- What it does: fills the window of a flat voice coil in a hard drive's actuator and balances the head arms on the other side of the pivot.
- Balance: the arms' side is heavy by about 19 g·mm; the finished actuator must balance within 2.
- Coil window, measured from the pivot axis: it starts 15.0 mm out and ends in an arc of radius 26.7. Its sides run parallel to lines at ±20°, 1.6 mm inside them. Corner radius is 0.9.
- The coil is 2.2 mm thick and swings in a 3.0 mm gap between strong magnets, up to 14,000 rad/s².
- It must neither be pulled by the magnets nor brake the swing noticeably.
- Quantity: 3,000,000 a year.

The window gives the outline: I follow it with a gap of 0.1 mm all round for glue. That leaves an area of about 127 mm² with its centre some 21.3 mm from the pivot.

To balance 19 g·mm there takes 0.9 g. In stainless steel that is a plate 0.9 mm thick, well within the coil's 2.2. Aluminium would need 2.6 mm and stand out of the coil into the magnet gap. It would also carry stronger eddy currents, which brake the swing; stainless has over twenty times its resistance. Grade 304 is practically not magnetic when annealed, so the magnets don't pull it. Cold work, such as the shearing of its edges, makes it slightly magnetic, so it is annealed after that.

The piece is a plain plate blanked from strip, tumbled to take off burrs, bright-annealed at about 1050 °C and passivated. If the arms' weight changes, another strip thickness corrects the balance with the same outline.

The model, in CadQuery:

```python
"""Coil bobbin."""

from math import cos, radians, sin
import cadquery as cq


def polar(radius, angle):
    return radius * cos(radians(angle)), radius * sin(radians(angle))


COIL_R = (13.4, 28.3)
COIL_ANGLE = 20
COIL_W = 3.2
BOBBIN_T = 0.9
BOBBIN_GAP = 0.1


def coil_line(outward):
    """The middle line of the winding, offset."""
    inner = COIL_R[0] / cos(radians(COIL_ANGLE))
    return (
        cq.Workplane("XY")
        .moveTo(*polar(inner, 180 - COIL_ANGLE))
        .lineTo(*polar(COIL_R[1], 180 - COIL_ANGLE))
        .threePointArc((-COIL_R[1], 0), polar(COIL_R[1], 180 + COIL_ANGLE))
        .lineTo(*polar(inner, 180 + COIL_ANGLE))
        .close()
        .offset2D(outward)
    )


inset = COIL_W / 2 + BOBBIN_GAP

result = coil_line(-inset).extrude(BOBBIN_T).edges("|Z").fillet(2.5 - inset)
```
